The battery pack of a small drone hangs from a catch on each side. This is the right-hand catch; a fingertip works it through the pack's side wall. Distances are from the pack's centreline, heights from the notches in four ribs on which the catch rocks, 22.1 mm out.

- Opening for the finger: 13.5 x 10.1 mm, its centre 8.9 mm up and 4.4 mm ahead of the hook's middle. The wall's inner face is 23.5 mm out there.
- Lid: underside 22 mm up, with an opening from 17.1 to 22.1 mm out and 6.4 mm wide.
- Aircraft floor: its top is 24.7 mm up, and the edge to catch is 20.7 mm out.
- A spring of 3.2 mm bore pushes outward with 2.7 N, 19.7 mm up; its end is 7 mm out.
- Load: 8 N, half the pack's weight at 5 g.
- The pack must click in without touching the catch.
- 6,000 a year, in dust, without grease.

Acetal slides dry on the plastic floor and ribs, and it moulds in one piece with button, hook and spring seat, so nothing has to be joined.

The lower edge of the plate is the pivot. Pressing the button takes 2.7 x 19.7 / 8.9 = 6 N at first, a clear but easy push. The barb is nearly three times as far from the pivot as the button, so a short press draws it back about 1.8 mm. It overlaps the floor's edge by 1.1 mm.

The hook is 6 mm wide with a 1.8 mm stem. At 8 N acting 1.55 mm from the stem's middle, bending is 12.4 / 3.24 = 4 MPa. A ramp above the barb rocks the latch in as the pack is pushed home.

A shoulder sits 0.05 mm under the lid, and the lid bears on it outside the barb, so the pack's weight turns the hook in deeper. An arm reaches inward to a 2.7 mm peg that centres the spring. The button's face is crowned.

The model, in build123d:

```python
"""Latch right, drawn as the left one and mirrored to -x. x = 0 is the pack's centreline, -y is ahead, and the ribs' notches lie at z = 39.5."""

import math
from build123d import *

WALL = 1.2
DRAFT = 1
PIN_DRAFT = 0.6
SEAM_Z = 92.8
SIDE_DRAFT = 2
ROOF_Z = 63  # roof of the battery bay
WAIST = [(27.4, -78), (26.3, -23), (26.3, 96.5, 10)]
PACK_TOP = 62.7
LATCH_Y, LATCH_Z, LATCH_SIZE = -16.8, 48.4, (13, 9.6)
LATCH_FOOT = (22.15, 39.5)
HOOK_Y, HOOK_W, HOOK_X, HOOK_THICK, HOOK_BARB = -12.4, 6, 20.6, 1.8, 1.2
LATCH_SPRING = (4, 0.4, 9, 19, 14)  # outside, wire, coils, free, fitted
LATCH_SPRING_Z, LATCH_PLAY = 59.2, 0.05


def tan(degrees):
    return math.tan(math.radians(degrees))


def outline(points, inset=0):
    """The face inside a polygon with rounded corners, drawn in by inset."""
    spots = [Vector(*p[:2]) for p in points]
    hand = math.copysign(1, sum(a.cross(b).Z for a, b in zip(spots, spots[1:] + spots[:1])))
    corners = []
    for k, spot in enumerate(spots):
        a, b = (spot - spots[k - 1]).normalized(), (spots[(k + 1) % len(spots)] - spot).normalized()
        spot += Vector(0, 0, hand).cross(a + b) * (inset / (1 + a.dot(b)))
        radius = max(points[k][2] - inset * math.copysign(1, hand * a.cross(b).Z), 0.3) if len(points[k]) > 2 else 0
        reach = radius * abs(a.cross(b).Z) / (1 + a.dot(b))
        corners.append((spot - a * reach, a, spot + b * reach))
    edges = []
    for (start, way, end), following in zip(corners, corners[1:] + corners[:1]):
        if (end - start).length > 1e-6:
            edges.append(Edge.make_tangent_arc(start, way, end))
        if (following[0] - end).length > 1e-6:
            edges.append(Edge.make_line(end, following[0]))
    return Face(Wire(edges))


def drafted(points, root, tip, draft=DRAFT, inset=0, true_at=None):
    """An outline drawn along z from root to tip, narrowing by its draft; it has its size at the root, or at true_at."""
    face = outline(points, inset - (0 if true_at is None else abs(true_at - root) * tan(draft)))
    if not draft:
        return Pos(0, 0, root) * Solid.extrude(face, (0, 0, tip - root))
    solid = Solid.extrude_taper(face if face.normal_at().Z > 0 else -face, (0, 0, abs(tip - root)), draft)
    return Pos(0, 0, root) * (solid if solid.center().Z * (tip - root) > 0 else solid.mirror(Plane.XY))


def along_y(points, inset=0, start=-160, end=160):
    """A view (x, z) drawn along y."""
    return Solid.extrude(Plane.XZ.offset(-start) * outline(points, inset), (0, end - start, 0))


def peg(at, root, tip, d, draft=PIN_DRAFT):
    """A boss, or the pin that cores a hole: d across at its tip."""
    plane, height = Plane((*at[:2], root), z_dir=(0, 0, tip - root)), abs(tip - root)
    return Solid.make_cone(d / 2 + height * tan(draft), d / 2, height, plane) if draft else Solid.make_cylinder(d / 2, height, plane)


def side_x(z):
    """Half the waist's width at that height."""
    return WAIST[1][0] - (SEAM_Z - z) * tan(SIDE_DRAFT)


def make_latch_left():
    """A rocker with button and hook; the spring holds its plate against the inside of the case, and the pack's weight turns the hook in deeper."""
    inner = lambda z: side_x(z) - WALL
    back, low = LATCH_FOOT
    high, top, catch = LATCH_Z + LATCH_SIZE[1] / 2 + 1.8, PACK_TOP - WALL - LATCH_PLAY, ROOF_Z + WALL + LATCH_PLAY
    seat, front, stem = LATCH_SPRING[4] / 2, LATCH_Y - LATCH_SIZE[0] / 2, HOOK_X - HOOK_THICK
    with BuildPart() as latch:
        add(along_y([(back, low), (inner(low), low), (inner(high), high), (back, high)], 0, front, HOOK_Y + HOOK_W / 2))
        add(drafted([(back, HOOK_Y - HOOK_W / 2), (back + 0.2, HOOK_Y - HOOK_W / 2 - 11), (back - 1, HOOK_Y - HOOK_W / 2 - 11), (back - 1, HOOK_Y - HOOK_W / 2)], low - 1, high + 1, 0), mode=Mode.SUBTRACT)
        add(along_y([(back, high - 2), (inner(high - 2), high - 2), (inner(top - 0.2), top - 0.2), (back + 0.7, top), (HOOK_X, top), (HOOK_X, catch), (HOOK_X + HOOK_BARB, catch), (HOOK_X + HOOK_BARB, catch + 0.4),
                     (HOOK_X - 0.8, catch + 3.6), (stem, catch + 3.6), (stem, top), (seat, top), (seat, LATCH_SPRING_Z - 2.3), (seat + 1.6, LATCH_SPRING_Z - 2.3),
                     (seat + 1.6, top - 2), (back - 0.6, top - 2, 1), (back - 0.6, high + 1.5)], 0, HOOK_Y - HOOK_W / 2, HOOK_Y + HOOK_W / 2))
        add(Plane((seat + 1, HOOK_Y, LATCH_SPRING_Z), z_dir=(-1, 0, 0)) * peg((0, 0), 0, 2.6, 2.7, 3))
        with BuildSketch(Plane.YZ.offset(back + 0.5)):
            with Locations((LATCH_Y, LATCH_Z)):
                RectangleRounded(*LATCH_SIZE, 1)
        extrude(amount=2.45)
        face = back + 2.95
        add(drafted([(face - 0.9, front - 0.1), (face + 0.1, front + 9, 12), (face - 0.8, front + 13.1), (face + 2, front + 13.1), (face + 2, front - 0.1)], low, high, 0), mode=Mode.SUBTRACT)
    return latch.part


part = make_latch_left()
plane = Plane.YZ

with BuildPart() as other:
    add(part.mirror(plane))

result = other.part
```
